Each wrist joint of a robot arm has a hollow cable tube that turns with the output. Its rear end needs a support, which also backs the encoder's reader board. Datum: the plane on which the board's rear lies.

- Ball bearing 15 x 24 x 5 mm on the tube. It stands 1.2 mm forward of the datum, to centre the reader board. Its outer ring must slide, pushed forward by a wave spring that is 1.5 mm high when fitted.
- Three M3 standoffs at 31.5 mm radius, at 60, 180 and 300°, clamp board and support together.
- Motor and brake leads pass at 120°, radius 29.5 mm, in a grommet for an 8 mm hole.
- A 6 mm way for the board's header at 90°, radius 20 mm.
- Another circuit board lies 9 mm behind the datum. The room is 88 mm across, and three 2.6 mm cores run along its wall at 0°, 39 mm from the axis at the nearest.
- Load about 50 N, 30 rpm. 900 a year, three in each arm.

With 50 N and 30 rpm, accuracy matters here and strength doesn't: the bearing's seat also centres the encoder's reader. Turning the seat and the front face in one clamping keeps them square, and 6061 cuts fast at 900 a year.

The body is a disc, 76 mm across and 3 mm thick. A bearing with its spring needs more depth than that, so a 30 mm hub grows from the back. Its bore of 24.03 mm lets the outer ring slide. It is 5.3 mm deep: 3.8 for the part of the bearing that sits inside, and 1.5 for the spring. A lip 1.5 mm thick with a 20 mm hole holds the spring and clears the tube.

The hub ends 6.8 mm behind the front face, 2.2 mm short of the next board.

Five drilled holes finish it: three of 3.4 mm for the standoffs, one of 8 mm for the leads' grommet and one of 6 mm for the header.

CAD program (CadQuery, mm):

```python
"""Small encoder carrier. The brief's datum, its front face, lies at z = -90.6; forward is +z, and angles run anticlockwise as seen from the front."""

import math
import cadquery as cq

CLEARANCE = {3: 3.4, 4: 4.5, 5: 5.5, 6: 6.6, 8: 9, 10: 11, 12: 13.5}
RETAINED = 0.03  # play of a bearing's seat, in which the ring slides or is set with retaining compound
LEAD_IN = 0.5
EDGE = 0.3
CASING_END = 10
BOARD_T = 1.6
CARRIER_T = 3
WINDING_GAP = 1.5
SPRING_ROOM = 1.5
SEAT_LIP = 1.5
READER_PILOT = 1.2
BRAKE_LEAD = 2
POST_PHASE = 60
LEAD_ANGLE = 120
HEADER_ANGLE = 90

# J4, J5 and J6
input_z = -31.5
stack, winding = 10, 5
lead_r, lead = 30.5, 4
support = (15, 24, 5)
post, post_a = 3, 26
board_d, post_r, header_r = 76, 31.5, 20

magnet_z = input_z - 3
stack_z = magnet_z - 2
stack_back = stack_z - stack
end_in = stack_back - winding - WINDING_GAP  # the casing's end wall
end_out = end_in - CASING_END
reader_z = end_out - post_a
carrier_z = reader_z - BOARD_T
support_z = carrier_z + READER_PILOT - support[2]
bush_r, bush = lead_r - BRAKE_LEAD / 2, lead + BRAKE_LEAD + 2  # one grommet takes both leads

bore, back, lip = support[1], carrier_z - CARRIER_T, support_z - SPRING_ROOM


def polar(radius, angle):
    return radius * math.cos(math.radians(angle)), radius * math.sin(math.radians(angle))


def circle_of(diameter, count, phase=0):
    return [polar(diameter / 2, phase + 360 * k / count) for k in range(count)]


def carrier_holes():
    """Standoffs, the leads' grommet and the reader's header."""
    return [
        (circle_of(2 * post_r, 3, POST_PHASE), CLEARANCE[post]),
        ([polar(bush_r, LEAD_ANGLE)], bush),
        ([polar(header_r, HEADER_ANGLE)], 6),
    ]


front = cq.Workplane("XY", origin=(0, 0, carrier_z))

# the bearing's boss, behind the plate
boss = (
    cq.Workplane("XY", origin=(0, 0, back))
    .circle((bore + 6) / 2)
    .extrude(lip - SEAT_LIP - back)
    .faces("<Z")
    .edges()
    .chamfer(LEAD_IN)
)

carrier = (
    cq.Workplane("XY", origin=(0, 0, back))
    .circle(board_d / 2)
    .extrude(CARRIER_T)
    .edges("%CIRCLE")
    .chamfer(EDGE)
    .union(boss)
)

# the bearing's seat and the lip behind it
carrier = (
    carrier.copyWorkplane(front)
    .circle((bore + RETAINED) / 2)
    .cutBlind(lip - carrier_z)
    .copyWorkplane(front)
    .circle((bore - 4) / 2)
    .cutThruAll()
    .faces(">Z")
    .edges(cq.selectors.RadiusNthSelector(0))
    .chamfer(EDGE)
)

for spots, diameter in carrier_holes():
    carrier = carrier.copyWorkplane(front).pushPoints(spots).circle(diameter / 2).cutBlind(-CARRIER_T)

result = carrier
```
